The side panels of a wafer sorter are screwed to small blocks on its posts. Design one block that serves both kinds of panel.

A block sits on the face of a post that looks into the panel opening. The post has an M5 thread there, 22.5 mm behind the frame's outer face, which takes 10 mm of screw. The panels are 2 mm sheet, with M5 clearance holes 13 from that post face. The upper panels must lie flush with the frame's outer face, the lower ones 2 mm behind it.

An upper panel weighs 8 kg and hangs on six blocks. Panels come off for service, so the threads are used repeatedly. On some posts a cable duct begins 47 behind the frame's outer face.

Each machine has 20 blocks, which makes 800 a year.

One block can serve both panels if its two ends lie at different distances from the post's thread. A flush panel has its back 22.5 - 2 = 20.5 from that thread, and a sunk one 18.5. The block is therefore 39 long with its hole off centre, and is turned end for end to suit.

It is sawn from 6061-T6 bar, 20 wide and 22 high, then drilled, tapped, tumbled and anodised. At 800 a year that takes little work per piece.

The fixing screw's head is sunk 7, which leaves 15 to clamp, so an M5 x 25 enters the post by its 10. Each end has an M5 thread 13 from the post. The holes stop about 3 short of the counterbore at the nearest.

With a sunk panel the inner end reaches 43 behind the frame's face, 4 clear of the duct. Each block carries only 8 x 9.81/6 = 13 N.

The model, in OpenSCAD:

```openscad
// Panel block.

$fn = 96;
eps = 0.01;

CELL = 45;
PANEL_T = 2;
LOWER_PANEL_SUNK = 2;
BLOCK_W = 20;
BLOCK_H = 22;
PANEL_SCREW_EDGE = 13;
BLOCK_FACES = [CELL / 2 - PANEL_T, CELL / 2 - PANEL_T - LOWER_PANEL_SUNK];  // one end for flush panels, the other for sunk ones

// M5 screws
SCREW_D = 5;
PITCH = 0.8;
CLEARANCE_D = 5.5;
HEAD_D = 8.5;
SINK_D = HEAD_D + 1;
CORE_D = SCREW_D - PITCH;
BLOCK_SCREW_GRIP = 15;
PANEL_SCREW_LENGTH = 10;

// Clearance hole through what the screw clamps, counterbored from under its head to the top.
module clear() {
    translate([0, 0, -eps])
        cylinder(d = CLEARANCE_D, h = BLOCK_SCREW_GRIP + 2 * eps);
    translate([0, 0, BLOCK_SCREW_GRIP])
        cylinder(d = SINK_D, h = BLOCK_H - BLOCK_SCREW_GRIP + eps);
}

// Tapped hole along +z: the thread runs 1.5 pitches past the screw's tip, the core hole 2 pitches further.
module tap() {
    depth = PANEL_SCREW_LENGTH - PANEL_T + 1.5 * PITCH;
    translate([0, 0, -eps]) {
        cylinder(d = SCREW_D, h = depth + eps);
        cylinder(d = CORE_D, h = depth + 2 * PITCH + eps);
    }
}

difference() {
    translate([-BLOCK_FACES[1], -BLOCK_W / 2, 0])
        cube([BLOCK_FACES[0] + BLOCK_FACES[1], BLOCK_W, BLOCK_H]);

    clear();

    // panel screws, one in each end
    translate([BLOCK_FACES[0], 0, PANEL_SCREW_EDGE])
        rotate([0, -90, 0])
            tap();
    translate([-BLOCK_FACES[1], 0, PANEL_SCREW_EDGE])
        rotate([0, 90, 0])
            tap();
}
```
